A technician who replaces a magnetic switch on a gripper wants the new one to land where the old one sat. The switch slides along a C-shaped groove in an anodised aluminium face: a 4.2 mm round channel with its axis 2.7 mm below the face, open through a 3.4 mm wide mouth. Something must stay fixed at any chosen place in that groove as an end stop, entered from the groove's open end, set from outside with a small hex key, and not standing above the face. It meets only hand force, at 5 to 90 °C; 1,500 are needed a year.

The stop has to slide in freely and then lock. Its section follows the groove: a round part of 4 mm and a stem 3.2 mm wide, each 0.2 mm smaller than its room. It is 5 mm long.

An M1.6 set screw runs through the middle. It bears on the groove's floor and jacks the stop up against the two lips, which lock it. In that position the stem's top lies about 0.5 mm below the face. A small dish at the top leads the screw and key in.

PA6-GF30 holds a fine thread for hand loads and is softer than the anodised lips. The section is small and would be fiddly to mill, so it is moulded solid, parted on the axis of its round part. The hole is drilled and tapped afterwards in a jig, with 0.8 mm of wall on each side in the stem, thinning to 0.4 mm at the dish's rim.

The model, in CadQuery:

```python
"""Sensor stop."""

from math import sqrt
import cadquery as cq

M1_6 = (1.6, 0.35, 1.25)
WIDTH = 60
FRONT = WIDTH / 2
GROOVE = 4.2
GROOVE_Y = 27.3
GROOVE_MOUTH = 3.4
STOP_LENGTH = 5
STOP_PLAY = 0.2
STOP_SUNK = 0.5
STOP_DISH = 0.4
STOP_R = (GROOVE - STOP_PLAY) / 2
STOP_Y = GROOVE_Y + sqrt(GROOVE**2 - GROOVE_MOUTH**2) / 2 - sqrt(STOP_R**2 - GROOVE_MOUTH**2 / 4)
STOP_TOP = round(FRONT - STOP_SUNK - STOP_Y, 1)


def stop_blank():
    """Origin: on the axis of its round part, which runs along Y; Z looks out of the groove."""
    x = (GROOVE_MOUTH - STOP_PLAY) / 2
    z = sqrt(STOP_R**2 - x**2)
    return (
        cq.Workplane("XZ")
        .moveTo(-x, z)
        .threePointArc((0, -STOP_R), (x, z))
        .lineTo(x, STOP_TOP)
        .lineTo(-x, STOP_TOP)
        .close()
        .extrude(STOP_LENGTH / 2, both=True)
    )


result = (
    stop_blank()
    .faces(">Z")
    .workplane(origin=(0, 0, STOP_TOP))
    .cskHole(M1_6[0], M1_6[0] + 2 * STOP_DISH, 90)
)
```
